A robot's forearm tube has to be joined to the output of its roll reducer, 16 mm away. Heights count from the output's face, and angles from one of its threads, seen from the tube. The output is 76 mm across, with twelve M4 threads on a 57 mm circle; the reducer's case begins 4 mm below its face. The tube has an 88 mm bore 5 mm deep, twelve holes for M5 on a 115 mm circle from 23.6°, and a 4 mm pin at 98.6° on that circle, standing out 6 mm. A cable sleeve, 26.9 mm across, passes through the middle; its 45 mm flange has three M3 holes on a 37 mm circle from 15°. All this turns in a 128 mm bore. The joint sees 98 N m of torque and at most 412 N m of bending. 300 a year.

Two bolt circles of different size have to meet in 16 mm, so the piece is a thick ring. I turn it from 6061-T6 bar, which is light at the end of a moving arm and holds deep threads. At 126 mm outside it clears the housing by 1 mm.

A recess 76 mm across and 3 mm deep centres it on the output and stays 1 mm off the reducer's case. On the other side a spigot of 87.92 mm, 4 mm high, centres the tube. The M4 heads are sunk so that 10 mm of metal lie under them. In bending the worst screw sees 4 × 412 / (12 × 0.057) = 2.4 kN, about half its preload.

The tube's M5 threads go right through, 19 mm. The pin enters a radial slot 1 mm longer than wide: the spigot already centres the tube, so the pin only sets its angle. The bore is 27 mm for the sleeve, with three M3 threads round it.

The model, in CadQuery:

```python
"""Forearm ring."""

import math
import cadquery as cq

FOREARM = 685
LEAD = 0.6
SEAM = 1.5
EASY_FIT = 0.08  # this comes off the diameter of a spigot that meets a milled face or the forearm tube
SMALL_DOWEL = (4, 12)
DOWEL_EASE = 0.03  # its hole is over size in this piece
DOWEL_SLOT = 1  # beside a close pilot the other is a slot, so much longer than wide: the dowel then only clocks
PITCHES = {3: 0.5, 4: 0.7, 5: 0.8, 6: 1, 8: 1.25, 10: 1.5, 14: 2}
TAP_DRILLS = {(3, 0.5): 2.5, (4, 0.7): 3.3, (5, 0.8): 4.2, (6, 1): 5, (8, 1.25): 6.8, (10, 1.5): 8.5, (10, 1): 9, (14, 2): 12, (14, 1.5): 12.5, (32, 1.5): 30.5}
CLEARANCE = {3: 3.4, 4: 4.5, 5: 5.5, 6: 6.6, 8: 9, 10: 11, 14: 15.5}
HEADS = {3: (5.5, 2.5), 4: (7, 3), 5: (8.5, 4), 6: (10, 5), 8: (13, 6), 10: (16, 8), 14: (21, 12)}  # ISO 4762: head, socket
NOSE_END = -167.5
TUBE_REAR = FOREARM + NOSE_END - SEAM
TUBE_SCREW_R, TUBE_SCREW_TURN, TUBE_SPIGOT = (54.5, 57.5), (15, 6.4), (88, 4)
J4_SEAT = -132
J4_OUTPUT = (76, 21)
J4_OUTPUT_PCD = 57
J4_RING_R, J4_RING_GRIP, J4_SLEEVE, J4_SLEEVE_FLANGE, J4_SLEEVE_SCREW_R = 63, 10, (27, 23, 95), (45, 3), 18.5

J4_RING_AT = FOREARM + J4_SEAT - J4_OUTPUT[1]  # the output's face; this and the other mating planes are placed from the wrist's centre, but the ring is drawn from this face
J4_RING_T = J4_RING_AT - TUBE_REAR
J4_RING_TOP = J4_RING_T + TUBE_SPIGOT[1]

bore_r = J4_SLEEVE[0] / 2
output_r = J4_OUTPUT[0] / 2
spigot_r = (TUBE_SPIGOT[0] - EASY_FIT) / 2

# A turned profile with its outside corners chamfered.
J4_RING_PROFILE = [
    (bore_r, LEAD),
    (bore_r + LEAD, 0),
    (output_r, 0),
    (output_r, -3 + LEAD),
    (output_r + LEAD, -3),
    (J4_RING_R - LEAD, -3),
    (J4_RING_R, -3 + LEAD),
    (J4_RING_R, J4_RING_T - LEAD),
    (J4_RING_R - LEAD, J4_RING_T),
    (spigot_r, J4_RING_T),
    (spigot_r, J4_RING_TOP - LEAD),
    (spigot_r - LEAD, J4_RING_TOP),
    (bore_r + LEAD, J4_RING_TOP),
    (bore_r, J4_RING_TOP - LEAD),
]
body = cq.Workplane("XZ").polyline(J4_RING_PROFILE).close().revolve(360, (0, 0, 0), (0, 1, 0))

# M4 screws into the output, their heads sunk from the top
body = (
    body.faces(">Z").workplane(origin=(0, 0, 0))
    .polarArray(J4_OUTPUT_PCD / 2, 0, 360, 12)
    .cboreHole(CLEARANCE[4], math.ceil(HEADS[4][0] + 0.4), J4_RING_TOP - J4_RING_GRIP)
)

# M5 threads for the forearm tube, right through
body = (
    body.faces(">Z").workplane(origin=(0, 0, 0))
    .polarArray(TUBE_SCREW_R[1], 90 - TUBE_SCREW_TURN[1], 360, 12)
    .hole(5)
)

# M3 threads for the sleeve: tapped part of the way down a drilled hole
drill = TAP_DRILLS[3, PITCHES[3]]
tapped_to = J4_RING_TOP - (10 + 2 * PITCHES[3] - J4_SLEEVE_FLANGE[1])
drilled_to = tapped_to - 2.5 * PITCHES[3]
sleeve_hole = (
    cq.Workplane("XZ")
    .polyline([
        (0, J4_RING_TOP + 1),
        (3 / 2, J4_RING_TOP + 1),
        (3 / 2, tapped_to),
        (drill / 2, tapped_to),
        (drill / 2, drilled_to),
        (0, drilled_to - 0.3 * drill),
    ])
    .close()
    .revolve(360, (0, 0, 0), (0, 1, 0))
    .val()
)
sleeve_holes = (
    cq.Workplane("XY")
    .polarArray(J4_SLEEVE_SCREW_R, 15, 360, 3)
    .eachpoint(lambda loc: sleeve_hole.moved(loc))
)
body = body.cut(sleeve_holes)

# The dowel's slot, which points at the ring's centre
dowel_wide = SMALL_DOWEL[0] + DOWEL_EASE
dowel_slot = (
    cq.Workplane("XY", origin=(0, 0, J4_RING_T))
    .transformed(rotate=(0, 0, 90 - (TUBE_SCREW_TURN[1] - 15)))
    .center(TUBE_SCREW_R[1], 0)
    .slot2D(dowel_wide + DOWEL_SLOT, dowel_wide)
    .extrude(-(SMALL_DOWEL[1] / 2 + 1))
)

result = body.cut(dowel_slot)
```
